On a robot's shoulder, a cable duct carries the harness from the turret to the shoulder axis, and this part is its inner wall. Take the shoulder axis as datum, x forward and z up. The turret offers four M6 threads at (-266, -225), (-266, -167), (-182, -232) and (-182, -151), and a cable mouth of 54 mm at (-222, -193). Around the axis the wires pass through a rubber bush made for an 80 mm hole. The turning arm ends 3 mm behind the wall, and its seal's lip runs on the wall at 72 mm radius. A cast cover closes the front, held by eight M6 screws that reach 9 mm past its joint, at (46, 46), (-45, 46), (46, -45), (-127, -66), (-224, -162), (-242, -233), (-54, -141) and (-142, -234). A 15 mm harness clamp needs an M6 thread at (-136, -117). 800 a year, in carton dust.

All four fixing points lie at one end, and the nearest is 236 mm from the shoulder axis. The far end must still hold its 3 mm gap to the turning arm. A flat 10 mm plate of 6061-T6, stiffened by the cast cover, does that without ribs, and gives the cover's M6 screws 9 mm of thread.

The laser cuts the outline, the 80 mm eye and a 50 mm mouth. Round the eye the edge keeps a radius of 76, so the seal's lip at 72 stays on the plate.

The cover lies on the front face, so the four fixing screws are sunk. Their counterbores are 6.5 deep for 6 mm heads, and 3.5 mm of plate stays under them. Those are milled; the threads are drilled and tapped through in a jig. Powder coat finishes it.

The model, in build123d:

```python
"""Duct plate. The solid lies flat, with x forward and y up; the shoulder axis is at x = 150, y = 565.
The cover's face is z = 0, and the arm's side is z = 10."""

import math
from typing import NamedTuple
from build123d import *

def spot(side, level, u=0, v=0):
    origin, x_dir, z_dir = {"X": ((level, u, v), (0, 1, 0), (1, 0, 0)), "Y": ((u, level, v), (1, 0, 0), (0, 1, 0)), "Z": ((u, v, level), (1, 0, 0), (0, 0, 1))}[side[1]]
    return Plane(origin, x_dir, Vector(z_dir) * (1 if side[0] == "+" else -1)).location


def spots(side, level, points):
    return [spot(side, level, u, v) for u, v in points]


def polar(radius, angle, centre=(0, 0)):
    return centre[0] + radius * math.cos(math.radians(angle)), centre[1] + radius * math.sin(math.radians(angle))


class Via(NamedTuple):
    """In an outline: the middle of an arc between its neighbours."""
    u: float
    v: float


def around(centre, radius, before, after):
    """The anticlockwise arc that an outline takes round a hub, tangent to the lines from and to its neighbours."""
    def touch(p, way):
        return math.degrees(math.atan2(p[1] - centre[1], p[0] - centre[0]) + way * math.acos(radius / math.dist(p[:2], centre)))
    first = touch(before, 1)
    sweep_angle = (touch(after, -1) - first) % 360
    return [before, polar(radius, first, centre), Via(*polar(radius, first + sweep_angle / 2, centre)), polar(radius, first + sweep_angle, centre), after]


FLIP = Rot(180, 0, 0)
PITCH = {3: 0.5, 4: 0.7, 5: 0.8, 6: 1, 8: 1.25, 10: 1.5, 12: 1.75, 16: 2, 20: 2.5}
FINE_PITCH = {8: 1, 10: 1, 12: 1.5, 16: 1.5, 20: 1.5}  # plugs, glands and air fittings
CLEARANCE_D = {3: 3.4, 4: 4.5, 5: 5.5, 6: 6.6, 8: 9, 10: 11, 12: 13.5, 16: 17.5, 20: 24}  # ISO 273
COUNTERBORE_D = {4: 8, 5: 10, 6: 11, 8: 14, 10: 18, 12: 20, 16: 26, 20: 42}
HARD_WASHERS = {8: (8.4, 15, 1.6), 12: (13, 24, 2.5), 16: (17, 28, 2.5)}  # bore, outside, thickness
WASHER_SEAT_D = {8: 16, 12: 25, 16: 30}
LEAD_IN = 0.5
DRILL_POINT = 0.3  # of the diameter, at 118 degrees


class Cut(NamedTuple):
    """Like holes. kind: drill, tap, ream, spotface, bore (a round room) or seat (a bore that fits); above: metal cleared over the place;
    drilled: how far the hole under a thread goes on."""
    kind: str
    places: list
    d: float
    depth: float
    above: float = 0
    fine: bool = False
    drilled: float = 0

    @property
    def pitch(self):
        return (FINE_PITCH if self.fine else PITCH)[self.d]

    def within(self, place):
        return self._replace(places=[place.inverse() * p for p in self.places])


class Bolts(NamedTuple):
    """A pattern of socket screws. The places lie on the tapped face; grip is what lies between it and the heads, or their hardened washers."""
    places: list
    m: int
    grip: float
    length: int
    washers: bool = False

    @property
    def head_level(self):
        return self.grip + (HARD_WASHERS[self.m][2] if self.washers else 0)

    def within(self, place):
        return self._replace(places=[place.inverse() * p for p in self.places])

    def at(self, place):
        return self._replace(places=[place * p for p in self.places])

    def faces(self):
        return [p * Pos(0, 0, self.grip) for p in self.places]

    def heads(self):
        return [p * Pos(0, 0, self.head_level) for p in self.places]

    def taps(self, through=0):
        return Cut("tap", self.places, self.m, max(through, self.length - self.head_level) + math.ceil(2 * PITCH[self.m]))

    def holes(self):
        return Cut("drill", self.faces(), CLEARANCE_D[self.m], self.grip + 1)

    def holes_from_joint(self):
        return Cut("drill", [p * FLIP for p in self.places], CLEARANCE_D[self.m], self.grip + 1)

    def seats(self, above):
        return Cut("spotface", self.faces(), (WASHER_SEAT_D if self.washers else COUNTERBORE_D)[self.m], 0, above)


class Plate(NamedTuple):
    """Flat sheet on z = 0. The laser cuts holes and windows; the rest is drilled."""
    outline: list
    thickness: float
    holes: list = []
    windows: list = []
    drilled: list = []


SHOULDER = (150, 565)
J2_MOTOR_FACE = -20
DUCT_FACE = 265
DUCT_T = 10
DUCT_SEAM = DUCT_FACE + DUCT_T
DUCT_OUTLINE = [(-128, 412, 6), (-128, 322, 12), *around(SHOULDER, 76, (-8, 300, 30), (70, 562, 60)), (-80, 412, 40)]
CABLE_COVER_BOLTS = Bolts(spots("+Y", DUCT_SEAM, [(196, 611), (105, 611), (196, 520), (23, 499), (-74, 403), (-92, 332), (96, 424), (8, 331)]), 6, 16, 25)
DUCT_BOLTS = Bolts(spots("+Y", DUCT_FACE, [(-116, 340), (-116, 398), (-32, 333), (-32, 414)]), 6, 3.5, 16)
DUCT_MOUTH, DUCT_MOUTH_D, DUCT_EYE_D = (-72, 372), 50, 80
CLIP_T = 1
WRIST_MOTOR_FACE = 90
CLAMP_BOLT = Bolts([Location()], 6, CLIP_T, 12)
CLAMP_BRACKET_T = 4
CLAMP_BRACKET_PLACE = spot("-X", WRIST_MOTOR_FACE, -140, -11.5) * Rot(0, 0, -90)
ON_BRACKET = spot("+X", CLAMP_BRACKET_T / 2, 0, 72.5)
POST_FACE = -238
BASE_BRACKET_PLACE = Plane((POST_FACE - CLAMP_BRACKET_T, -21, 92), (0, 0, -1), (1, 0, 0)).location
CLAMPS = {  # place of the screw, size
    "base": (BASE_BRACKET_PLACE * ON_BRACKET, 22),
    "turret": (spot("-Y", J2_MOTOR_FACE, 2, 535) * Rot(0, 0, 180), 22),
    "trough": (spot("+Z", 360, -66, 175) * Rot(0, 0, 180), 15),
    "duct": (spot("+Y", DUCT_SEAM, 14, 448) * Rot(0, 0, 45), 15),
    "lower arm": (spot("+Y", 168, 16, 205) * Rot(0, 0, 180), 15),
    "upper arm": (spot("+Y", 188, 16, 1056) * Rot(0, 0, 180), 15),
    "elbow": (CLAMP_BRACKET_PLACE * ON_BRACKET * Rot(0, 0, 90), 15),
}


def shape_of(outline):
    """The face inside an outline of corners (u, v), rounded corners (u, v, radius) and arcs (Via)."""
    path = []
    for before, p, after in zip(outline[-1:] + outline[:-1], outline, outline[1:] + outline[:1]):
        if len(p) == 2:
            path.append(p)
            continue
        corner = Vector(p[:2])
        a, b = ((Vector(q[:2]) - corner).normalized() for q in (before, after))
        half = math.acos(a.dot(b)) / 2
        start, end = (corner + way * (p[2] / math.tan(half)) for way in (a, b))
        middle = corner + (a + b).normalized() * (p[2] / math.sin(half) - p[2])
        path += [(start.X, start.Y), Via(middle.X, middle.Y), (end.X, end.Y)]
    with BuildSketch() as sketch:
        with BuildLine():
            for p, q, r in zip(path, path[1:] + path[:1], path[2:] + path[:2]):
                if isinstance(q, Via):
                    ThreePointArc(p, tuple(q), r)
                elif not isinstance(p, Via):
                    Line(p, q)
        make_face()
    return sketch.face()


def spun(profile, place=Location()):
    """An outline of (radius, z) revolved about the z of a place."""
    with BuildPart() as part:
        revolve(Plane.XZ * shape_of(profile), Axis.Z)
    return part.part.moved(place)


def tap_drill(cut):
    """Diameter and full depth of the hole under a thread."""
    return {6.75: 6.8, 10.25: 10.2}.get(cut.d - cut.pitch, cut.d - cut.pitch), max(cut.drilled, cut.depth + math.ceil(2 * cut.pitch))


def cutters(*cuts):
    """The solids that drills, taps and boring tools take out."""
    solids = []
    for cut in cuts:
        r, z = cut.d / 2, -cut.depth
        if cut.kind == "tap":
            core, deep = tap_drill(cut)
            wall = [(r, cut.above), (r, z), (core / 2, z), (core / 2, -deep), (0, -deep - DRILL_POINT * core)]
        elif cut.kind in ("drill", "ream"):
            wall = [(r, cut.above), (r, z), (0, z - DRILL_POINT * cut.d)]
        elif cut.kind == "seat" and not cut.above:
            wall = [(r + LEAD_IN, 0), (r, -LEAD_IN), (r, z), (0, z)]
        else:
            wall = [(r, cut.above), (r, z), (0, z)]
        tool = spun([(0, cut.above), *wall])
        solids += [tool.moved(place) for place in cut.places]
    return solids


def clamp_tap(name, through=0):
    return CLAMP_BOLT.at(CLAMPS[name][0]).taps(through)


def machined(casting, cuts):
    with BuildPart() as part:
        add(casting)
        add(cutters(*cuts), mode=Mode.SUBTRACT, clean=False)
    return part.part


def plate_blank(sheet):
    with BuildPart() as part:
        with BuildSketch():
            add(shape_of(sheet.outline))
            for window in sheet.windows:
                add(shape_of(window), mode=Mode.SUBTRACT)
            for cut in sheet.holes:
                with Locations([tuple(place.position)[:2] for place in cut.places]):
                    Circle(cut.d / 2, mode=Mode.SUBTRACT)
        extrude(amount=sheet.thickness, dir=(0, 0, 1))
    return part.part


DUCT_PLATE_PLACE = spot("-Y", DUCT_SEAM)
DUCT_SHEET = Plate(DUCT_OUTLINE, DUCT_T, [Cut("drill", [Pos(*DUCT_MOUTH)], DUCT_MOUTH_D, 0), Cut("drill", [Pos(*SHOULDER)], DUCT_EYE_D, 0)], drilled=[
    cut.within(DUCT_PLATE_PLACE) for cut in (DUCT_BOLTS.holes()._replace(above=6.5), DUCT_BOLTS.seats(6.5), CABLE_COVER_BOLTS.taps(DUCT_T), clamp_tap("duct", DUCT_T))])
sheet = DUCT_SHEET

result = machined(plate_blank(sheet), sheet.drilled) if sheet.drilled else plate_blank(sheet)
```
